Two buffered fibres, 0.5 mm each, come from plugs 12.7 mm apart and must enter one 2.0 mm cable. This part anchors the cable's aramid yarn to the connector body and guides the fibres together.

Put x = 0 at the rear face of the part's seat in the body, X toward the plugs.
- The fibres are straight until x = 17.1, at y = ±6.35. They may never bend below 30 mm radius.
- The body can give the part a slot 0.9 mm long, 4.3 high and up to 9 wide, just ahead of x = 0. Its rear wall ends at x = -1.35.
- A metal sleeve, 2.9 mm inside and 4.7 long, will be crimped over yarn and part, its tail closing on the cable.
- A rubber boot is pushed on from behind and must stay on. It has room for this part to x = -20.

Pull is 44 N straight, 19.4 N sideways. Make 200,000 a year.

The bend limit sets the length. For two equal arcs R = (L² + d²) / 4d, with d = 6.35 mm. I end the post at x = -15, so L is 32.1 mm and R is 42. Ending it 8 mm sooner would give R24.

So an 8 mm flare follows the flange, with a funnel inside that starts 7.0 mm wide and 2.4 high and closes to a 2.2 mm round. The fibres lie in it without touching an edge.

Behind the flare come a 3.8 mm seat and a 4.5 mm barb for the boot, then a 2.6 mm land with two shallow grooves, where the sleeve grips the yarn. At a groove 44 N gives about 14 N/mm². The 19.4 N sideways, taken at the end of the sleeve's tail, 3.9 mm behind the first groove's front edge, bends it to about 62 N/mm²; die-cast zinc yields at about 200. The flange, 8.8 x 4.2 mm, passes the pull to the body.

I die-cast it in zinc: the funnel narrows all the way, so one core forms it. Tumbling smooths the edges near the fibres, and nickel plating follows.

The part in CadQuery (millimetres):

```python
"""SC crimp post."""

import cadquery as cq

running = 0.1
lead = 0.3
flange = 4.2
post_flange_l, post_d, post_l, post_barb_d, post_barb_l = 0.8, 3.8, 4.3, 4.5, 1.2
land_d, land_l, land_grooves, land_pitch, land_groove_w = 2.6, 2.7, 2, 0.8, 0.4
post_mouth, post_throat, post_bore = 2.4, 2.2, 1.3  # a funnel, in which the two fibres close up
flare_l, flare_spread = 8.0, 4.6  # the flare's length, and how much wider than high it starts
boot_grip = 0.3


def turned(*corners):
    """A round piece about X, from the (x, diameter) corners of its half section."""
    return (
        cq.Workplane("XY")
        .polyline([(x, d / 2) for x, d in corners])
        .close()
        .revolve(360, (0, 0, 0), (1, 0, 0))
    )


def across(x):
    return cq.Workplane("YZ", origin=(x, 0, 0))


def post_funnel(flare, spread):
    """The bore of a post, from its mouth."""
    end = -flare - post_l - land_l
    funnel = (
        across(post_flange_l)
        .ellipse((post_mouth + spread) / 2, post_mouth / 2)
        .workplane(offset=-flare - post_flange_l)
        .circle(post_throat / 2)
        .loft()
    )
    return funnel.union(
        turned((-flare, 0), (-flare, post_throat), (end + land_l, post_bore + running), (end, post_bore), (end, 0))
    )


def post_flare(flare, spread):
    """The SC post between its flange and the boot's seat."""
    return (
        across(0)
        .ellipse((post_d + spread) / 2, post_d / 2)
        .workplane(offset=-flare)
        .circle(post_d / 2)
        .loft()
    )


flare = flare_l
spread = flare_spread

barb, land, end = post_barb_l - post_l - flare, -post_l - flare, -post_l - land_l - flare
post = (
    across(0)
    .rect(flange + spread, flange)
    .extrude(post_flange_l)
    .union(post_flare(flare, spread))
    .union(
        turned((-flare, 0), (-flare, post_d), (barb, post_d), (barb, post_barb_d), (barb - 2 * running, post_barb_d), (land, post_d - boot_grip),
               (land, land_d), (end + lead, land_d), (end, land_d - 2 * running), (end, 0))
    )
)
for k in range(1, land_grooves + 1):
    groove = (
        across(land - k * land_pitch)
        .circle(land_d)
        .circle(land_d / 2 - running)
        .extrude(-land_groove_w)
    )
    post = post.cut(groove)
post = post.cut(post_funnel(flare, spread))

result = post
```
